Design the moving rod of an electric cylinder. It is pushed by a ball nut at its lower end, the datum, and carries a fork at its upper end. 120 a year.

- Guide: a greased bronze bush, 50 mm H8, with a rubber wiper. Speed 625 mm/s, some dust.
- Lower end: screws into a carrier with an M48 × 1.5 inside thread, engaged for 16 mm, and butts on the nut.
- Upper end: the fork seats on the rod's end over a 1 mm shim. It has an M42 × 2 outside thread on a 34 mm spigot that reaches 33 mm into the rod; the first 9 mm inside the rod are a plain neck, 39 mm in diameter. It must be locked.
- A 32 mm screw turns inside. Screw and its end guide, which is made to suit the bore, reach up to 474 mm from the datum.
- Air inside must be able to leave into the barrel.
- Load: 12 kN each way, with 35 kN pull or 31 kN push in a rare overrun. The whole cylinder is up to 1,322 mm between its pivots.

The bush sets the outside at 50 mm and the turning screw needs room inside. A honed C45 tube with a 38 mm bore gives 3 mm around the screw and a 6 mm wall. It is ground to 49.93 mm and hard chromed 0.02 mm thick, which gives f7 and a surface that stands the wiper and dust.

The length is 517 mm: 474 mm for the screw, 5 mm to spare, and a 38 mm threaded socket for the fork. The weakest section is the relief behind the lower thread, where 35 kN / 510 mm² = 69 MPa. Taken as a pin-ended column over the full 1,322 mm, the tube buckles at about 240 kN.

A 4 mm hole, 28 mm from the lower end, lets the air out above the carrier. An M5 set screw near the top locks the fork. The threads are masked during plating.

CAD program (CadQuery, mm):

```python
"""Rod."""

import math
import cadquery as cq

NOSE_THREAD = (48, 1.5)
END_THREAD = (42, 2)
RELIEF = 4
ROD_D, ROD_BORE, ROD_L, ROD_THREAD_L = 50, 38, 517, 22
ROD_GROUND = ROD_D - 0.07
ROD_VENT_D, ROD_VENT_Z = 4, 28  # the rod's hollow breathes into the barrel
ROD_LOCK = 5  # the set screw bites into the fork's neck
HEAD_SPIGOT = 34


def section(outside, bore):
    """The half section of a turned piece from its outside and its bore, each as (diameter, z) with z rising."""
    return cq.Workplane("XZ").polyline([(d / 2, z) for d, z in outside + bore[::-1]]).close()


def outer(d, z0, z1, c=0.5):
    return [(d - 2 * c, z0), (d, z0 + c), (d, z1 - c), (d - 2 * c, z1)]


def radial(z, r):
    """On the side of a round piece, looking out."""
    return cq.Workplane("ZX", origin=(0, r, z))


def male_thread(thread, z0, z1, relief=RELIEF):
    """A thread with its relief at the shoulder z0 and its chamfer at z1."""
    (d, pitch), way = thread, math.copysign(1, z1 - z0)
    root = d - 1.5 * pitch
    return [(root, z0), (root, z0 + way * relief), (d, z0 + way * relief), (d, z1 - way * 0.75 * pitch), (root, z1)][::int(way)]


ROD_SOCKET = HEAD_SPIGOT + RELIEF
ROD_OUTSIDE = male_thread(NOSE_THREAD, ROD_THREAD_L, 0) + outer(ROD_GROUND, ROD_THREAD_L, ROD_L)
ROD_INSIDE = [(ROD_BORE + 2, 0), (ROD_BORE, 1), (ROD_BORE, ROD_L - ROD_SOCKET), (END_THREAD[0], ROD_L - ROD_SOCKET), (END_THREAD[0], ROD_L - 0.5), (END_THREAD[0] + 1, ROD_L)]

rod = section(ROD_OUTSIDE, ROD_INSIDE).revolve(360, (0, 0, 0), (0, 1, 0))
for z, d in ((ROD_VENT_Z, ROD_VENT_D), (ROD_L - ROD_LOCK, 5)):
    rod = rod.cut(radial(z, ROD_D / 2).circle(d / 2).extrude(8, both=True))

result = rod
```
